This is the pin that a drone's folding arm turns on. It crosses a fork with two 5 mm thick aluminium cheeks, 17 mm apart and 27 mm over the outside, each with a reamed 5.0 mm hole that has a 5.6 mm lead-in. Between the cheeks the arm carries two flanged polymer bushes of 5 mm bore, each 3.5 mm long, with their flanges against the cheeks.

A flanged M3 × 5 screw enters from one side. Tightening it must draw the cheeks onto the bush flanges with about 450 N, which sets the hinge's drag. The pin must be held from the other side meanwhile.

In flight the arm loads the pin sideways with 1,220 N, shared by the bushes. It works outdoors in wet grass. We use 3,000 a year.

Each bush passes 610 N to a cheek whose middle is 4.25 mm away, so the pin bends with 2.6 N m. At its weakest loaded section, where the M3 hole runs under one bush, that is about 250 MPa. Brass would be close to yield, so I chose 42CrMo4 with brass plating. That plating only colours the pin: brass is nobler than steel, so in wet grass the steel rusts at every pore and scratch. Before it is made, the material must change to stainless steel 17-4PH (1.4542), aged to a yield of at least 700 MPa and left unplated. The sizes stay.

The shank is 4.95 mm, a running fit in the 5 mm holes. It is 26.5 mm long, 0.5 less than the fork, so the screw pulls on the cheeks and never bottoms on the pin. The thread hole is 7.2 mm deep for the 5 mm screw; the middle stays solid.

The head is 6.5 × 1.2 mm. Outside the hole's lead-in it bears on about 8.5 mm², or 53 MPa at 450 N, which aluminium stands. A 2 mm hex socket in it holds the pin against the screw, with a short pilot hole below for the broach's chips.

CAD program (FreeCAD, mm):

```python
"""Pivot post. A binding post: head with a hex socket below z = 0, M3 in the far end."""

import math

import FreeCAD as App
import Part
from FreeCAD import Vector

M3 = 3.0
FORK_W = 27.0
PIVOT_D = 5.0
RUN = 0.05  # running clearance in a reamed hole, taken off the shaft
POST_L = FORK_W - 0.5
POST_HEAD_D = 6.5
POST_HEAD = 1.2
POST_BORE = 7.2
POST_KEY, POST_SOCKET, POST_PILOT = 2.0, 2.0, 2.8  # a hex socket holds the post against its screw
LEAD_IN = 0.3

shaft = Part.makeCylinder((PIVOT_D - RUN) / 2, POST_L)
head = Part.makeCylinder(POST_HEAD_D / 2, POST_HEAD, Vector(0, 0, -POST_HEAD))
post = shaft.fuse(head).removeSplitter()
rims = [
    e
    for e in post.Edges
    if isinstance(e.Curve, Part.Circle)
    and (abs(e.CenterOfMass.z + POST_HEAD) < 1e-4 or abs(e.CenterOfMass.z - POST_L) < 1e-4)
]
post = post.makeChamfer(LEAD_IN, rims)

post = post.cut(Part.makeCylinder(M3 / 2, POST_BORE, Vector(0, 0, POST_L - POST_BORE)))

corner_r = POST_KEY / 2 / math.cos(math.radians(30))
corners = [
    Vector(
        corner_r * math.cos(math.radians(60 * i)),
        corner_r * math.sin(math.radians(60 * i)),
        -POST_HEAD,
    )
    for i in range(6)
]
socket = Part.Face(Part.makePolygon(corners + corners[:1])).extrude(Vector(0, 0, POST_SOCKET))
post = post.cut(socket)

# room for the broach's chips
post = post.cut(Part.makeCylinder(POST_KEY / 2, POST_PILOT, Vector(0, 0, -POST_HEAD)))

result = post.removeSplitter()
Part.show(result)
```
